- 600 a year, for outdoor use in rain at -15 to 50 °C.
- Job: the lower skin of a drone arm and its motor pod; a tube inside takes the flight loads.
- Datum: the rotor's axis at the motor's mounting face.
- Upper skin's seam, at the rotor, 170 and 330 mm inboard: 130, 71 and 75 mm wide, at -7.5, +28 and +26 mm.
- Tube: 30 mm square, its axis 25 mm up at 170 mm inboard and 37 mm up at 320 mm.
- Hinge: pivot 454 mm inboard and 4 mm down, leaning 15° outboard. The skin ends on a face 14.5 mm up that axis, from 78 mm wide at 6 mm inboard to 48 mm wide at 28 mm outboard.
- The motor enters from below with a 101 mm round guard, which ends 33 mm below the datum. Its plate has four tips at 45°, 9.4 mm wide, reaching 57.7 mm out.
- A lamp's 2.4 mm lead leaves 90 mm outboard.

The skin only has to keep its shape and shed water, so it is PC-ABS sheet, 0.75 mm thick, formed over an open tool, trimmed and painted. Each section narrows from the seam downward, which lets it off the tool.

The lower skin's edge follows the upper skin's all along: 130 mm wide at the rotor, 100 mm at 82 mm inboard and 75 mm at 330 mm. With one crease for both skins, their unlike slopes would part the trimmed edges. At 82 and 330 mm inboard the lower one would lie 1.2 and 1.1 mm a side inside the upper skin's, which is only 0.9 and 0.8 mm thick there, so rain would get in; at the rotor it would stand 0.8 mm outside, and the edges would barely touch. Inside, the former on the tube 320 mm inboard has to be about 0.6 mm fuller under the seam to lie against this skin; this is asked of its designer.

The pod's floor is flat and level with the guard's lower edge. Its opening is 102 mm across, half a millimetre clear of the guard all round. Making the whole opening large enough for the motor plate would take 116 mm and most of the floor's rim. Instead, four 10 mm notches let the tips through with 0.3 mm on each side.

At the hinge the sheet runs on across the end, and a rim stays after the middle is cut out, 2.6 mm wide at the outboard end and 3.4 mm at the sides. That rim is the bonding face, with 0.2 mm for adhesive. Under the tip the skin slopes up, and a 5 mm hole there passes the lamp's lead.

The model, in build123d:

```python
"""Arm lower shell.

The origin is on the ground under the drone's centre, with x outboard and z up; the brief's datum lies at (850, 0, 752).
The swivel is the hinge, and the band is the part of it to which the skin is bonded. The stub is the arm's fixed root beyond the hinge; its skin is not built here.
"""

import functools
import math
from build123d import *

ROTOR_R = 850
FOLD_X = 396
FOLD_Z = 748
FOLD_LEAN = 15
HUB_LOW = 666
HUB_TOP = 723
UP = (Align.CENTER, Align.CENTER, Align.MIN)
FOLD = Pos(FOLD_X, 0, FOLD_Z) * Rot(0, FOLD_LEAN, 0)  # the hinge's frame: z is its axis, and its origin is the pivot point in the brief


def outline(*corners):
    """A flat face through corners (x, y) or (x, y, radius)."""
    face = Face(Wire.make_polygon([c[:2] for c in corners]))
    for x, y, radius in (c for c in corners if len(c) > 2 and c[2]):
        face = face.fillet_2d(radius, [face.vertices().sort_by_distance((x, y, 0))[0]])
    return face if face.normal_at().Z > 0 else -face


SKIN = {"arm": 0.75, "stub": 0.85}
EDGE_BLEND = 3.5
CREASE_LAND = 1.3
MOUTH_LAND = {kind: wall + 0.05 for kind, wall in SKIN.items()}
MOUTH_RIM, MOUTH_R, MOUTH_BOND = 2.5, 10.5, 0.2  # where the sheet runs on over a mouth, a rim of it stays, and is bonded to the band
BAND_INBOARD = (-34, 26)
BAND_CREASE = (-6, 39)
BAND_OUTBOARD = (25, 25.5)
BAND_LOW = -3
BAND_GAP = 0.5
BAND_TOP = 14.5
BAND_LEAN = 14
POD_LOW, POD_END, ARM_END, POD_BORE, TIP_RUN, TIP_RISE, HUB_CREASE = 719, 931, 958, 102, 20, 23, 708


def level(x, low, crease, top, *widths):
    """An upright station of a shell: its bottom point, top point, the crease's share of the height, three half widths and the crown."""
    return (x, low, x, top, (crease - low) / (top - low), *widths)


def band_corner(corner, height):
    """A corner of the band at a height over the swivel's face: it moves along its side as the band leans."""
    (x, y), shift = corner, max(height - BAND_GAP, 0) * math.tan(math.radians(BAND_LEAN))
    return x + shift, y + shift * (BAND_CREASE[1] - y) / (BAND_CREASE[0] - x)


def mouth(height, lift=0, low_in=0, top_in=0):
    """The station at which a shell meets the band, square to the swivel's axis, or the one straight over it. The end that has a rim is drawn in."""
    outboard, inboard = (tuple(Vector(band_corner(corner, height)) + step)[:2] for corner, step in ((BAND_OUTBOARD, (-low_in, -low_in)), (BAND_INBOARD, (top_in, -top_in))))
    low, top = ((FOLD * Pos(x, 0, height)).position for x, _ in (outboard, inboard))
    return (low.X, low.Z + lift, top.X, top.Z + lift, (outboard[0] - BAND_CREASE[0]) / (outboard[0] - inboard[0]), outboard[1], BAND_CREASE[1], inboard[1], 0)


ARM_ROWS = [
    mouth(BAND_TOP + MOUTH_BOND, low_in=SKIN["arm"]),
    mouth(BAND_TOP + MOUTH_BOND, MOUTH_LAND["arm"]),
    (434, 763, 403, 815, 0.56, 24, 40.5, 29, 0),
    (440, 767, 412, 825.5, 0.53, 24, 41, 30, 0),
    (449, 768, 424, 829, 0.5, 24, 41, 30, 0),
    level(520, 764, 778, 819, 22, 38, 26, 3),
    level(680, 754, 780, 803, 21, 36, 24, 3),
    level(715, 752, 780, 796, 21, 37, 25, 3),
    level(742, 750, 771, 790, 23, 43, 28, 3),
    level(768, 747, 761.5, 785, 27, 51, 33, 3),
    level(778, 733, 758, 783, 23, 54, 35, 3),
    level(789, POD_LOW, 755, 781, 18, 57.5, 37, 3),
    level(804, POD_LOW, 751.5, 778.5, 41, 61.5, 39.5, 3),
    level(825, POD_LOW, 747.5, 775, 55, 65, 42, 3),
    level(850, POD_LOW, 744.5, 771, 60, 66, 44, 3),
    level(879, POD_LOW, 743.5, 767.5, 55, 64.5, 44, 3),
    level(907, POD_LOW, 745, 764, 42, 58, 41, 2.5),
    level(POD_END, POD_LOW, 748, 761.5, 22, 48.5, 35, 2),
    level(POD_END + TIP_RUN, POD_LOW + TIP_RISE, 752, 759, 22, 37, 28, 1),
    level(ARM_END - SKIN["arm"], 749, 753, 756, 22, 32, 25, 0.5),
    level(ARM_END, 749.7, 753, 755.4, 21.6, 31, 24.6, 0.5),
]
ARM_RUNS = [0, 1, 2, 4, 5, 6, 7, 9, 11, 17, 18, 19, 20]  # the stations at which the skin breaks
STUB_ROWS = [
    mouth(BAND_LOW, top_in=SKIN["stub"]),
    mouth(BAND_LOW, -MOUTH_LAND["stub"]),
    (379, 682, 354, 742.5, 0.58, 24, 39, 27, 0),
    (373, 676.5, 340, 728.5, 0.665, 24, 39, 27, 0),
    (364, 674, 317, 722, 0.71, 24, 39, 27, 0),
    level(285, 674, 708, 722, 25, 39, 27, 0),
    level(262, 674, 708, 722, 26, 40, 28, 0),
    level(240, HUB_LOW, HUB_CREASE, HUB_TOP, 33, 48, 34, 0),
    level(222, HUB_LOW, HUB_CREASE, HUB_TOP, 47, 62, 45, 0),
    level(205, HUB_LOW, HUB_CREASE, HUB_TOP, 69, 85, 65, 0),
    level(190, HUB_LOW, HUB_CREASE, HUB_TOP, 94, 110, 89, 0),
    level(175, HUB_LOW, HUB_CREASE, HUB_TOP, 120, 136, 115, 0),
    level(145, HUB_LOW, HUB_CREASE, HUB_TOP, 172, 188, 167, 0),
]
STUB_RUNS = [0, 1, 2, 4, 5, 6, 7, 11, 12]
SHELLS = {"arm": (ARM_ROWS, ARM_RUNS, -1), "stub": (STUB_ROWS, STUB_RUNS, 1)}  # the last: the half whose mouth has a rim


def station(row, side):
    """A station's plane, with its origin on the crease and its y toward the upper (1) or lower (-1) half, and that half's corners: crease, edge, middle."""
    x0, z0, x1, z1, share, low, crease, top, crown = row
    along = Vector(x1 - x0, 0, z1 - z0)
    plane = Plane(Vector(x0, 0, z0) + along * share, x_dir=(0, 1, 0), z_dir=Vector(0, 1, 0).cross(along * side))
    high = along.length * (1 - share if side > 0 else share)
    if side < 0:  # the lower half's crease is set so that its land meets the upper half's
        seam = crease + (top - crease) * min(CREASE_LAND / (along.length - high), 1 / 3)
        part = min(CREASE_LAND / high, 1 / 3)
        crease = (seam - low * part) / (1 - part)
    return plane, [Vector(crease, 0), Vector(top if side > 0 else low, high), Vector(0, high + crown * (side > 0))]


def half_edges(corners, blend, inside):
    """The skin of half a station, from crease to crease, with its corners blended; inside, the land is blended too."""
    crease, edge, middle = corners
    slope, roof = (edge - crease).normalized(), (middle - edge).normalized()
    land, blend = min(CREASE_LAND, edge.Y / 3), min(blend, (edge - crease).length / 3)
    foot = crease + slope * (land / slope.Y)
    start = [Vector(foot.X, 0), foot, *[foot + slope * land] * inside]
    right = [start, (start[-1], edge - slope * blend), (edge - slope * blend, edge, edge + roof * blend)]
    left = [[Vector(-p.X, p.Y) for p in points[::-1]] for points in right[::-1]]
    return [Edge.make_bezier(*points) for points in (*right, (right[-1][-1], middle + Vector(0, middle.Y - edge.Y), left[0][0]), *left)]


def half_wire(plane, corners, blend=EDGE_BLEND, past=0):
    """Half a station as a closed wire; it reaches past the crease by so much."""
    skin = half_edges(corners, blend, past > 0)
    ends = [skin[-1] @ 1, *(p - Vector(0, past) for p in (skin[-1] @ 1, skin[0] @ 0) if past), skin[0] @ 0]
    return plane * Wire(skin + [Edge.make_line(a, b) for a, b in zip(ends, ends[1:])])


def inset(stations, k, wall):
    """The corners of the room at station k: each facet moves in by the wall, and further where the skin runs aslant."""
    plane, corners = stations[k]
    lines = []
    for i in (0, 1):
        along = (corners[i + 1] - corners[i]).normalized()
        inward = Vector(-along.Y, along.X)
        steps = [plane.to_local_coords(other.from_local_coords((c[i] + c[i + 1]) / 2)) - (corners[i] + corners[i + 1]) / 2 for other, c in stations[max(k - 1, 0):k] + stations[k + 1:k + 2]]
        slant = sum(min(math.hypot(1, s.dot(inward) / s.Z), 2.2) for s in steps) / len(steps)
        lines.append((corners[i] + inward * wall * slant, along))
    (p, a), (q, b) = lines
    return [p - a * (p.Y / a.Y), p + a * ((q - p).cross(b).Z / a.cross(b).Z), q - b * (q.X / b.X)]


def lofted(wires, runs):
    """One solid through the wires, smooth between the stations at which it breaks."""
    parts = [Solid.make_loft(wires[a:b + 1], ruled=b - a == 1) for a, b in zip(runs, runs[1:])]
    return parts[0].fuse(*parts[1:], glue=True).solid()


def stations_of(kind, side):
    return [station(row, side) for row in SHELLS[kind][0]]


@functools.cache
def shell_body(kind, side):
    return lofted([half_wire(*place) for place in stations_of(kind, side)], SHELLS[kind][1])


@functools.cache
def shell_room(kind, side):
    """The hollow of a half shell. It runs out through an open mouth, and ends behind a rim; an arm's tip is shut."""
    (_, runs, rimmed), wall = SHELLS[kind], SKIN[kind]
    stations = stations_of(kind, side)[1:-1 if kind == "arm" else None]
    wires = [half_wire(plane, inset(stations, k, wall), EDGE_BLEND - wall / 2, past=1) for k, (plane, _) in enumerate(stations)]
    breaks = [k for k in runs if k <= len(wires)]
    if side == rimmed:
        return lofted(wires, [k - 1 for k in breaks[1:]])
    return lofted([wires[0].moved(Pos(0, 0, 2 * MOUTH_LAND[kind] * rimmed)), *wires], breaks)


def mouth_window(kind):
    """Seen from above: the opening inside a mouth's rim, which runs out past the crease."""
    x0, _, x1, _, share, low, crease, top, _ = SHELLS[kind][0][0]
    x, (end, half), way = x0 + (x1 - x0) * share, (x0, low) if kind == "arm" else (x1, top), -SHELLS[kind][2]
    right = [(end - way * MOUTH_RIM, half - MOUTH_RIM, MOUTH_R), (x - way * MOUTH_RIM, crease - MOUTH_RIM), (x - way * 20, crease - MOUTH_RIM)]
    return outline(*right, *[(x, -y, *radius) for x, y, *radius in right[::-1]])


MOUNT_R = 53
MOUNT_ANGLE = 45
MOUNT_NOTCH = 10
LIGHT_HOLE_X, LIGHT_HOLE_D = 940, 5


def pod_opening():
    """The opening in the pod's floor for the motor's guard, with four notches for the motor plate's tips."""
    with BuildSketch() as opening:
        Circle(POD_BORE / 2)
        for angle in (MOUNT_ANGLE, -MOUNT_ANGLE):
            SlotCenterToCenter(2 * MOUNT_R, MOUNT_NOTCH, rotation=angle)
    return opening.sketch


SPAR = 30

with BuildPart() as shell:
    add(shell_body("arm", -1))
    add(shell_room("arm", -1), mode=Mode.SUBTRACT)
    extrude(Pos(0, 0, FOLD_Z) * mouth_window("arm"), amount=SPAR, mode=Mode.SUBTRACT)
    with BuildSketch(Plane.XY.offset(POD_LOW - 1)):
        with Locations((ROTOR_R, 0)):
            add(pod_opening())
    extrude(amount=SKIN["arm"] + 2, mode=Mode.SUBTRACT)
    with Locations((LIGHT_HOLE_X, 0, POD_LOW)):
        Cylinder(LIGHT_HOLE_D / 2, 18, align=UP, mode=Mode.SUBTRACT)

result = shell.part
```
